This part ties a luggage robot's pedestal to a concrete floor. Take the centre of its top face as datum.

The pedestal's foot ring stands on it, 900 mm outside and 680 inside. Twelve M16 screws come down through the ring on an 830 mm circle, the first at 15°, and reach 18 mm below it. Two stage lamps, each 144 mm square and 3.4 kg, also stand on it: one at radius 650 and −122°, the other at radius 560 and −4°.

The robot and pedestal weigh 900 kg. When the arm runs into a stop they tilt the part with 15 kNm, in any direction. The concrete bears a pull of 5 kN at any one point. Everything must stay within a 1,600 mm circle. The room is dry and indoors. We need 1,000 a year.

The outer lamp decides the diameter: its foot reaches 723 mm from the centre, so the disc is 1,450 mm across.

The pedestal's screws decide the thickness. They reach 18 mm down and must not touch the concrete, so I take 19.05 mm plate and tap it right through. That gives the M16 threads more than one diameter of grip.

Twelve 18 mm holes on a 1,260 mm circle take M16 floor anchors. The most loaded one pulls 4 × 15,000 / (12 × 1.26) = 4.0 kN, under the 5 kN allowed. Between the two circles this pull bends the plate on a 215 mm lever. Between the threaded holes that gives about 70 MPa, which S235 carries easily.

The disc is laser-cut, then drilled, tapped and painted. It needs no welding and lies flat on the floor.

CAD program (CadQuery, mm):

```python
"""Floor plate. The origin is the centre of its underside, 19.05 below the brief's datum; z points up."""

import cadquery as cq

CLEARANCE = {3: 3.4, 4: 4.5, 5: 5.5, 6: 6.6, 8: 9, 10: 11, 12: 13.5, 16: 18, 20: 22}
FLOOR_D, FLOOR_T, ANCHOR_PCD, STAND_BOLTS = 1450, 19.05, 1260, 12
RING_PCD = 830
M = 16  # anchor and ring bolts; the tapped holes are cut to the thread's major diameter

result = (
    cq.Workplane("XY")
    .circle(FLOOR_D / 2)
    .extrude(FLOOR_T)
    .faces(">Z")
    .workplane()
    .polarArray(ANCHOR_PCD / 2, 180 / STAND_BOLTS, 360, STAND_BOLTS)
    .hole(CLEARANCE[M])
    .faces(">Z")
    .workplane()
    .polarArray(RING_PCD / 2, 180 / STAND_BOLTS, 360, STAND_BOLTS)
    .hole(M)
)
```
